- A robot's forearm is a thin tube, 65 mm outside and 62 mm inside, pushed into a socket block. Four M4 x 10 button-head screws hold it there. This part gives them something to pull on inside the tube.
- The screws point at the tube's axis, at 45, 135, 225 and 315 degrees, all in one plane. Their heads sit on a 73 mm diameter.
- It slides in from the tube's end, 16 mm deep to its middle.
- A coil of cable, up to 40 mm across, passes through and must not chafe on screw tips.
- The socket takes the bending. The screws take up to 30 N m of twist about the tube.
- Dry inside. 30 a year.

A 1.5 mm tube wall is too thin for an M4 thread, and loose nuts can't be held inside a tube. One ring with four radial threads solves both.

It is turned from 6061 tube and then tapped in a jig. The outside is 61.9 mm, so it slides in the 62 mm bore and the screws draw it out against the wall. The screws' tips end on a 53 mm diameter: 73 less twice 10. With a bore of 52 mm they stay half a millimetre inside the metal, and the cable never meets them. That leaves a wall of almost 5 mm and about 4.5 mm of engaged thread.

The twist is 30 N m at a radius of 32.5 mm, or 230 N for each screw, which is little for an M4. A length of 12 mm gives each thread 4 mm of metal on either side. It is left bright.

CAD program (FreeCAD, mm):

```python
"""Root ring. Its axis is z, and z = 0 is its middle, 16 mm inside the tube's end."""

import math
import FreeCAD as App
import Part
from FreeCAD import Vector

EASY = 0.1
COLLAR_ANGLES = (45, 135, 225, 315)
TUBE_WALL = 1.5
FORE_D = 65


def bush(bore, d, start, end, edge=0.4):
    base = Vector(0, 0, start)
    body = Part.makeCylinder(d / 2, end - start, base)
    body = body.cut(Part.makeCylinder(bore / 2, end - start, base))
    rims = [e for e in body.Edges if isinstance(e.Curve, Part.Circle)]
    return body.makeChamfer(edge, rims)


def radial_holes(outside, angles, d, depth):
    """Holes toward the z axis."""
    holes = []
    for a in angles:
        out = Vector(math.cos(math.radians(a)), math.sin(math.radians(a)), 0)
        holes.append(Part.makeCylinder(d / 2, depth, out * (outside / 2), out * -1))
    return holes


def make_root_ring():  # the nut inside the tube for the socket block's screws
    d = FORE_D - 2 * TUBE_WALL - EASY
    ring = bush(52, d, -6, 6)
    for hole in radial_holes(d, COLLAR_ANGLES, 4, 6):
        ring = ring.cut(hole)
    return ring


result = make_root_ring()
Part.show(result)
```
